A drone's landing cushion is packed in a bay in the belly, and this bulkhead closes the bay's front and holds the front end of its door. From the fuselage axis, the bay's side plates have inner faces at 57 mm and slots from -32 to +16 mm; a deck lies above at -12 mm, and the inside of the belly skin is at -86 mm. For 51 mm to each side of the centre line that skin is the door's own, whose front edge runs under the bulkhead. The outer skin is at about 87 mm to each side, with a 14 × 3 mm seam strip inside it. The door's tongue, 6 mm thick, enters from behind on the centre line between -80 and -72 mm, and carries about 10 N of suction. A 1.5 mm lanyard is tied off at 44 mm right, -76 mm. Looms pass at 71 mm to each side, -19 mm. A 12 mm launch bar crosses with its centre 7 mm ahead of the front face, and must not be touched. 200 a year.

Cut from 3 mm birch plywood by laser and varnished, the bulkhead is one flat piece that is bonded to the side plates and the deck. No glue goes on its lower edge, where it would hold the door shut, or on the ends of its ears, where the skin must slide as it shrinks in the cold. It is left closed apart from the holes it needs, so it shuts the bay and keeps the side plates from racking beside the launch bar. Being flat, it stays 1 mm clear of that bar.

Its lower edge follows the belly skin. The tongue's slot is 6.6 mm wide and 8.3 mm high, so the tongue has 0.3 mm at each side and can leave without jamming. Some 6 mm of plywood remains under the slot to hold the door up.

A 3 mm hole takes the lanyard. At each side an ear runs through the side plate's slot to the outer skin, with a notch for the seam strip and a 16 mm hole for the loom.

The model, in OpenSCAD:

```openscad
// Launch frame, drawn flat: x toward the aircraft's left and y up, both from the fuselage axis, and z forward from the middle of the plywood.

$fn = 96;

GLUE = 0.15;  // bond line under a skin
SEAM = 0.1;
PLY = 3;
HULL_WALL = 1.2;
FIT = HULL_WALL + GLUE;  // the inset of the frame's edge, which lies 0.15 mm clear of the shell and isn't bonded to it
HULL_LEAN = 0.026;  // draft of the flat sides
HULL = [  // station, half width, top, bottom, fullness above and below
    [-70, 86, 95, 84, 2.3, 3.2],
    [10, 88, 101, 86, 2.5, 3.5],
    [130, 89, 116, 89, 3.1, 3.7],
    [300, 89, 116, 95, 3.1, 3.7]
];
BAY_HALF = 57;
EAR_Z = [-32, 16];
DECK_Z = -12;
LAUNCH = [75, -120, DECK_Z];  // front face, and the lowest and highest level between the side plates
LOOM_AT = [71, -19];
LOOM_HOLE = 16;
STRIP_W = 14;
STRIP_T = 3;
SPINE_T = 6;
TONGUE_DEEP = 8;
TONGUE_H = 8;
SLOT = 0.1;  // play of a tab in its slot
LANYARD_AT = [-44, -76];
LANYARD_HOLE = 3;

y = LAUNCH[0];
low = LAUNCH[1];
high = LAUNCH[2];

function rate(k) = (HULL[k + 1] - HULL[k]) / (HULL[k + 1][0] - HULL[k][0]);

function slope(k) =
    let (a = rate(k - 1), b = rate(k))
    [for (i = [0 : 5]) a[i] * b[i] > 0 ? 2 * a[i] * b[i] / (a[i] + b[i]) : 0];

// Station, half width, top, bottom and fullness, on fair curves through the rows.
// Holds between the two middle rows.
function girth(y) =
    let (step = HULL[2][0] - HULL[1][0], t = (y - HULL[1][0]) / step)
    (1 + 2 * t) * pow(1 - t, 2) * HULL[1] + t * pow(1 - t, 2) * step * slope(1)
    + t * t * (3 - 2 * t) * HULL[2] + t * t * (t - 1) * step * slope(2);

// Half width, height and fullness of the upper or lower half of a section.
function half_girth(y, side, inset = 0) =
    let (g = girth(y))
    [g[1] - inset, (side > 0 ? g[2] : g[3]) - inset, side > 0 ? g[4] : g[5]];

function hull_x(y, z, inset = 0) =
    let (h = half_girth(y, z >= 0 ? 1 : -1, inset))
    (h[0] - HULL_LEAN * abs(z)) * pow(1 - pow(abs(z) / h[1], h[2]), 1 / h[2]);

function hull_point(y, angle, inset) =
    let (
        side = angle <= 180 ? 1 : -1,
        h = half_girth(y, side, inset),
        c = cos(angle),
        s = abs(sin(angle)),
        r = pow(pow(abs(c), h[2]) + pow(s, h[2]), -1 / h[2])
    )
    [(h[0] - HULL_LEAN * h[1] * r * s) * r * c, side * h[1] * r * s];

// A rectangle between two corners.
module between(x0, x1, y0, y1) {
    translate([min(x0, x1), min(y0, y1)])
        square([abs(x1 - x0), abs(y1 - y0)]);
}

// The fuselage widens toward the rear of this frame, so its front face sets the outline.
module hull_outline(y, inset = FIT) {
    polygon([for (angle = [0 : 359]) hull_point(y, angle, inset)]);
}

module strip_notches(y, play = SLOT) {
    inner = min([for (side = [1, -1]) hull_x(y, side * STRIP_W / 2, FIT + SEAM)]) - STRIP_T - SLOT;
    for (side = [1, -1])
        between(side * inner, side * 100, -STRIP_W / 2 - play, STRIP_W / 2 + play);
}

module tongue_slot() {
    slot = round(half_girth(y + PLY, -1)[1]) - TONGUE_DEEP;
    between(-SPINE_T / 2 - 0.3, SPINE_T / 2 + 0.3, -slot, -(slot - TONGUE_H - 0.3));
}

module blank() {
    difference() {
        union() {
            between(-BAY_HALF, BAY_HALF, low, high);
            for (side = [1, -1])
                between(side * (BAY_HALF - 1), side * 100, EAR_Z[0], EAR_Z[1]);
        }
        between(-BAY_HALF, BAY_HALF, high, 130);
    }
}

linear_extrude(height = PLY, center = true)
    difference() {
        intersection() {
            blank();
            hull_outline(y);
        }
        strip_notches(y);
        for (side = [1, -1])
            translate([side * LOOM_AT[0], LOOM_AT[1]])
                circle(d = LOOM_HOLE);
        tongue_slot();
        translate(LANYARD_AT)
            circle(d = LANYARD_HOLE);
    }
```
